- Purpose: give a soft lead battery post a thread and a contact face that last.
- Datum: contact face at z = 0, axis upright.
- Bolt: M10 x 1.5 (ISO 261), 22 mm long under the head, its first 3 mm plain, with a 0.4 mm fillet under the head. It may be screwed in with or without a link.
- Link: copper lug with a 10.5 mm hole, lying on the contact face; lug and washer are 6 mm thick together.
- Post: cast round the part, 28 mm across at its top, which lies at z = -1. The post and its strap go down to z = -57.5.
- Tightening: 20 N m, about 10 kN of clamp force, repeated at service.
- Current: 60 A for ten hours. Molten lead must not get into the thread.
- Indoor air near acid; 40,000 a year.

Lead would creep under 10 kN, so the clamp force has to stay inside this part. Brass C360 is strong enough, conducts well and turns quickly from bar; tin plating protects the face and helps it bond to the lead.

At 20 mm across, less the 10.5 mm mouth and the chamfers on both edges, the face has 199 mm² and bears 50 MPa. The mouth is 3.5 mm deep and clears the bolt's plain neck when no link is fitted. Thread runs on to 25 mm, so the 22 mm bolt cannot bottom. The drill goes to 29 mm for the tap's run-out, and the closed end, over 3 mm thick, keeps lead out.

Two grooves, 3 mm wide and 2 mm deep, lock the insert lengthwise in the casting. A knurl on the lower lands stops it turning. The 34 mm length leaves solid lead below it.

The model, in build123d:

```python
"""Terminal insert."""

from math import radians, tan
from build123d import *

DRAFT = 1
INSERT_D = 20
INSERT_L = 34
INSERT_CHAMFER, DRILL_POINT = 0.3, 140
INSERT_GROOVE_D, INSERT_GROOVE_W, INSERT_GROOVES = 16, 3, (-9, -27)
BOLT_D = 10
BOLT_PITCH = 1.5
THREAD_L = 25
DRILL_L = 29
MOUTH_D = 10.5
MOUTH_DEPTH = 3.5


def lean(height, angle=DRAFT):
    return height * tan(radians(angle))


def section(*points):
    """Half section of a round feature, from (radius, height) corners."""
    with BuildSketch(Plane.XZ) as half:
        Polygon(*points, align=None)
    return half.sketch


def cone(d, z0, z1, angle=DRAFT):
    """Half section of a boss or bore that is d across at z0 and narrows toward z1."""
    return section((0, z0), (d / 2, z0), (d / 2 - lean(abs(z1 - z0), angle), z1), (0, z1))


def insert_blank():
    """The grooves lock the insert lengthwise in the lead; a knurl on the lower lands, not modelled, takes the bolt's torque."""
    with BuildPart() as blank:
        revolve(cone(INSERT_D, 0, -INSERT_L, 0), Axis.Z)
        with BuildSketch(*[Plane.XY.offset(z) for z in INSERT_GROOVES]):
            Circle(INSERT_D / 2)
            Circle(INSERT_GROOVE_D / 2, mode=Mode.SUBTRACT)
        extrude(amount=INSERT_GROOVE_W, mode=Mode.SUBTRACT)
    return blank.part


core = (BOLT_D - BOLT_PITCH) / 2
with BuildPart() as insert:
    add(insert_blank())
    revolve(section((0, 0), (BOLT_D / 2, 0), (BOLT_D / 2, -THREAD_L), (core, -THREAD_L), (core, -DRILL_L),
                    (0, -DRILL_L - lean(core, 90 - DRILL_POINT / 2))), Axis.Z, mode=Mode.SUBTRACT)
    revolve(cone(MOUTH_D, 0, -MOUTH_DEPTH, 0), Axis.Z, mode=Mode.SUBTRACT)
    chamfer(insert.edges().group_by(Axis.Z)[-1], INSERT_CHAMFER)

result = insert.part
```
